- Two of these centre a cable pulley inside a slotted round post, one from each side, on a common M10 bolt.
- Datum: the post's axis.
- Post: 76.2 mm outside, 3.2 wall, with a 16 mm cross hole through both sides.
- Pulley hub: 25.4 mm long, 20 mm across, centred on the datum. It must be clamped when the bolt is tight, yet slip in freely beforehand.
- Bolt washers, 20 mm across, press on the outer ends.
- The cable loads the pulley with up to 1,350 N across the bolt, half on each spacer.
- Indoors; the outer end is visible.
- 3,000 a year.

The spacer has to reach from outside the post to the hub without falling through. A stepped bush does both: a 15.7 mm body passes the 16 mm hole, and a 22 mm collar, 2 mm thick, rests on the post.

The body is 25.1 mm long. Two of them leave 26.0 mm for the 25.4 mm hub, so the pulley slips in with 0.3 mm on each side. Tightening the bolt springs the slotted post inwards by that much and clamps the hub.

The bore is 10.2 mm, close on the M10 bolt, to keep the pulley true. At 675 N, the body's pressure on the post wall is 675 / (15.7 × 3.2) = 13 MPa, so strength does not govern.

It is turned and parted from free-cutting steel bar, which suits a small stepped part in thousands. A 0.5 mm chamfer leads it into the hole. It is tumbled and blackened.

CAD program (FreeCAD, mm):

```python
"""Post spacer. Z runs outward along the bolt from the end that meets the hub, 13 mm from the post's axis before the bolt is tightened."""

import FreeCAD as App
import Part
from FreeCAD import Vector

SLIP = 0.6  # the hub's play between the two spacers, before the bolt is tightened
BOLT_TUBE_HOLE = 16
MAST_D = 76.2
STACK = 25.4
SPACER_BORE = 10.2
POST_SPACER_D, COLLAR_D, COLLAR_T = BOLT_TUBE_HOLE - 0.3, 22, 2
POST_SPACER_L = (MAST_D - STACK - SLIP) / 2  # the collars seat on the slotted post, and the bolt draws it in on the pulley's hub

spacer = Part.makeCylinder(POST_SPACER_D / 2, POST_SPACER_L)
spacer = spacer.makeChamfer(0.5, [e for e in spacer.Edges if e.BoundBox.ZMax < 0.1])
collar = Part.makeCylinder(COLLAR_D / 2, COLLAR_T, Vector(0, 0, POST_SPACER_L))
bore = Part.makeCylinder(SPACER_BORE / 2, POST_SPACER_L + COLLAR_T)

result = spacer.fuse(collar).cut(bore)
Part.show(result)
```
